- On a small marine wind generator, each laminate blade is held to an aluminium hub by two M6 screws, 18 mm apart. Design the part that surrounds each screw, places the blade and carries its pull into the hub.
- Heights count from the hub's seat face, on which the blade root lies. The laminate reaches from 0 to 8 mm, with a 10.1 mm hole. Above it is a round recess, 14.4 mm across and 6 mm deep.
- Below the seat, the hub has a socket of 10 H7, 2 mm deep, with a 6.6 mm screw hole in its floor.
- The screw's head is 10 mm across and clamps with 6 kN for years. Laminate creeps under such a load and must not carry it.
- At 1,800 rpm a blade pulls outward with 1.8 kN, 0.9 kN for each part. Wind also tips the root's inner end off its seat.
- The part stays in the blade when the screw is out.
- Salt spray; 12,000 a year.

The screw's load has to reach the hub without squeezing the laminate, so this is a flanged steel tube that stands on the socket's floor. Below the flange it measures 10 mm: 8 through the laminate and 2 in the socket.

All its surfaces are round about one axis, so it is turned from bar. 316 withstands the salt and the load: at the chamfered foot, 9.56 mm outside and 6.6 inside, 6,000 N / 37.6 mm² = 160 MPa, against a yield of about 205.

The shank is 9.96 mm across. It slides into the 10 H7 socket yet places the blade closely, and leaves 0.07 mm a side in the laminate for the epoxy that keeps it there. Its foot takes the blade's pull: 900 N / (9.96 × 1.8 mm) = 50 MPa on the socket's wall.

The screw's head would pass through the laminate's hole. A 14 mm flange, 1.6 mm thick, therefore overlaps the laminate by 1.95 mm all round and holds the root down. The bore is 6.2 mm, for the M6 screw.

The model, in CadQuery:

```python
"""Blade bush. Its foot is a dowel that takes the blade's pull, and bears on the socket's floor, so that the screw's load passes the laminate by.
Heights here count from the flange's underside, which lies 8 mm above the hub's seat face."""

import cadquery as cq

EDGE = 0.3
TANG_T = 14
TANG_SINK = 6
BUSH_D, BUSH_PLAY, BUSH_BORE, BUSH_SPIGOT, BUSH_FLANGE_D, BUSH_FLANGE_T, BUSH_EDGE = 10, 0.04, 6.2, 2, 14, 1.6, 0.2
BUSH_L = TANG_T - TANG_SINK + BUSH_SPIGOT


def bush_outside():
    """From the foot up to the flange's rim."""
    shank = (BUSH_D - BUSH_PLAY) / 2
    return [(shank - BUSH_EDGE, -BUSH_L), (shank, BUSH_EDGE - BUSH_L), (shank, 0), (BUSH_FLANGE_D / 2, 0)]


bore, flange = BUSH_BORE / 2, BUSH_FLANGE_D / 2
result = (
    cq.Workplane("XZ")
    .polyline([
        *bush_outside(), (flange, BUSH_FLANGE_T - EDGE), (flange - EDGE, BUSH_FLANGE_T), (bore + EDGE, BUSH_FLANGE_T),
        (bore, BUSH_FLANGE_T - EDGE), (bore, BUSH_EDGE - BUSH_L), (bore + BUSH_EDGE, -BUSH_L)])
    .close()
    .revolve(360, (0, 0, 0), (0, 1, 0))
)
```
